Design the ring that forms the second jet of an oil diffusion pump: it turns vapour at about 220 °C down and outward onto a cooled wall of 118 mm bore, and the jet above must run smoothly down over it. Heights are from the top edge of the chimney that it sits on, which is 60 mm outside and 57 mm in bore and has sixteen 5 mm vapour holes centred at −7.5 mm; an aluminium chimney 36 mm across rises through the ring from a 38 mm shoulder at 0 and hangs from it. The upper jet's lip, 58 mm across, ends at +15 mm, the crown of the jet below reaches −19 mm, the whole stack is clamped down through the ring and lifts out through a 116 mm opening, and we build 200 pumps a year with one ring each.

One ring has to close the chimney's top, carry the next chimney and shape the jet. That takes a thick crown and a thin skirt in one piece, so I turn it from aluminium hollow bar. It welds to the aluminium chimney, and 200 a year need no forming tool.

The 36.2 mm bore slides over the upper chimney down to its shoulder. Underneath, a socket 60.6 mm across and 3 mm deep centres the ring on the lower chimney and ends 2 mm above the vapour holes.

Below the socket the inside opens from 65 to 80 mm over 15 mm of height, about 27° from vertical, which sends the vapour down and outward. The lip is 82 mm across and leaves 18 mm to the cooled wall for the gas being pumped.

The crown falls at 45°, from 40 to 68 mm across. The flat 2 mm wide that is left round the upper chimney takes the weld, whose fillet must fill it, so that the upper jet meets no ledge. Crown and lip each stay 1 mm clear of the neighbouring jets.

CAD program (CadQuery, mm):

```python
"""Middle skirt."""

import cadquery as cq

SLIP = 0.1
EDGE = 0.4
JET_PLAY = 0.6
MIDDLE = (60, 178, 16, 5)
INNER = (36, 211, 14, 4)
SKIRT_CROWN, SKIRT_SEAT, SKIRT_ROOM, SKIRT_DROP, SKIRT_FLARE = 14, 3, 5, 18, 20  # ROOM and FLARE are added to the chimney's diameter

d = MIDDLE[0]
hole = INNER[0] + 2 * SLIP

seat, room, lip = d + JET_PLAY, d + SKIRT_ROOM, d + SKIRT_FLARE
result = (
    cq.Workplane("XZ")
    .moveTo(hole / 2, 0)
    .lineTo(seat / 2, 0)
    .lineTo(seat / 2, EDGE - SKIRT_SEAT)
    .lineTo(seat / 2 + EDGE, -SKIRT_SEAT)
    .lineTo(room / 2, -SKIRT_SEAT)
    .lineTo(lip / 2, -SKIRT_DROP)
    .lineTo(lip / 2 + 1, -SKIRT_DROP)
    .lineTo(lip / 2 + 1, 2 - SKIRT_DROP)
    .lineTo((room + 3) / 2, 0)
    .lineTo((room + 3) / 2 - SKIRT_CROWN, SKIRT_CROWN)
    .lineTo(hole / 2, SKIRT_CROWN)
    .close()
    .revolve(360, (0, 0, 0), (0, 1, 0))
)
```
